- Two of these carry the lid of a floor robot; 200,000 a year.
- Datum: axis of a fixed 2 mm steel pin, lid shut, x forward, z up.
- The lid has two screw bosses for 2.2 mm screws at x = -30 and -40, ending at z = -2.
- A fixed panel lies over the pin. Its rear edge is at x = -11.7, its underside at z = 2.5 and its top at z = 5. The lid must open by 100 degrees without touching it.
- At 100 degrees the arm lands on a stop under the panel, x = -11.7 to -9.7, facing down at z = 1.8.
- The slot in the deck is 12.6 wide, from x = -46 to 5. Below it there is free depth to z = -21 ahead of x = -25, and to z = -12 behind that.
- A hand may push the open lid with 5 N, 225 mm from the pin, shared by both arms.

A straight arm would hit the panel's rear edge, so this one is cranked. From a flat pad under the lid it runs in an arc below the pin, then up a spoke to it. When the lid opens, the arc swings round the panel's edge. Its inner radius of 16.4 mm clears the panel's top corner, 12.7 mm from the pin. The spoke stands at 280 degrees, so after 100 degrees it lies level and its 3.6 mm thickness meets the stop.

Each arm takes 2.5 N × 225 mm = 560 Nmm. On the spoke's section of 12 × 3.6 mm that is 22 MPa. At the pad's inner screw hole it is about 26 MPa. Glass-filled PA6 carries this with margin and wears well on a steel pin.

It is injection moulded along the pin's axis, which forms the whole crank in a plain two-part mould. One slide makes the two 2.4 mm screw holes. The pin's bore is 2.15 mm.

The model, in FreeCAD:

```python
"""Hinge arm. A cranked arm about its pin, which lies along y."""

import math
import FreeCAD as App
import Part
from FreeCAD import Vector

DRAFT = 0.55
CLEAR_S = 2.4
PIN = 2.0  # ISO 2338 pins
HINGE_X = 77
HINGE_Z = 79
HINGE_W = 12
HINGE_R = 20
HINGE_T = 3.6
LID_OPEN = 100
HINGE_SCREWS, HINGE_PAD_Z, HINGE_PAD_T = (37, 47), 77, 3.4

ORIGIN = Vector(0, 0, 0)
Y = Vector(0, 1, 0)
LEAN = HINGE_W / 2 * math.tan(math.radians(DRAFT))


def rect(x0, x1, z0, z1):
    """A block from y = 0 to the arm's side, its walls leaning in by the draft."""
    return Part.makeWedge(x0, 0, z0, z0 + LEAN, x0 + LEAN,
                          x1, HINGE_W / 2, z1, z1 - LEAN, x1 - LEAN)


def cone(r, lean):
    return Part.makeCone(r, r + lean, HINGE_W / 2, ORIGIN, Y)


def turned(shape, angle):
    """The shape turned about the pin, from x towards z."""
    return shape.rotated(ORIGIN, Vector(0, -1, 0), angle)


def sector(r0, r1, a0, a1):
    """A piece of a ring, from a0 to a1, less than half a turn."""
    ring = cone(r1, -LEAN).cut(cone(r0, LEAN))
    far = 2 * r1
    after = turned(rect(-far, far, 0, far), a0)
    before = turned(rect(-far, far, -far, 0), a1)
    return ring.common(after).common(before)


def hinge_holes():
    pad_z = HINGE_PAD_Z - HINGE_Z
    return [Part.makeCylinder(CLEAR_S / 2, HINGE_PAD_T + 2, Vector(x - HINGE_X, 0, pad_z + 1), Vector(0, 0, -1))
            for x in HINGE_SCREWS]


pad_z, spoke = HINGE_PAD_Z - HINGE_Z, 180 + LID_OPEN

# One half of the arm, from its middle plane to its side
hub = cone(2.4, -LEAN).fuse(rect(0, HINGE_R - 0.5, -HINGE_T / 2, HINGE_T / 2))
half = turned(hub, spoke).multiFuse([
    sector(HINGE_R - HINGE_T, HINGE_R, 188, spoke + 3),
    rect(HINGE_SCREWS[0] - HINGE_X - 4, -HINGE_R + HINGE_T - 0.6, pad_z - HINGE_PAD_T, pad_z),
]).removeSplitter()

arm = half.fuse(half.mirror(ORIGIN, Y)).removeSplitter()
arm = arm.cut(Part.makeCylinder((PIN + 0.15) / 2, 2 * HINGE_W, Vector(0, -HINGE_W, 0), Y))
for hole in hinge_holes():
    arm = arm.cut(hole)

result = arm
Part.show(result)
```
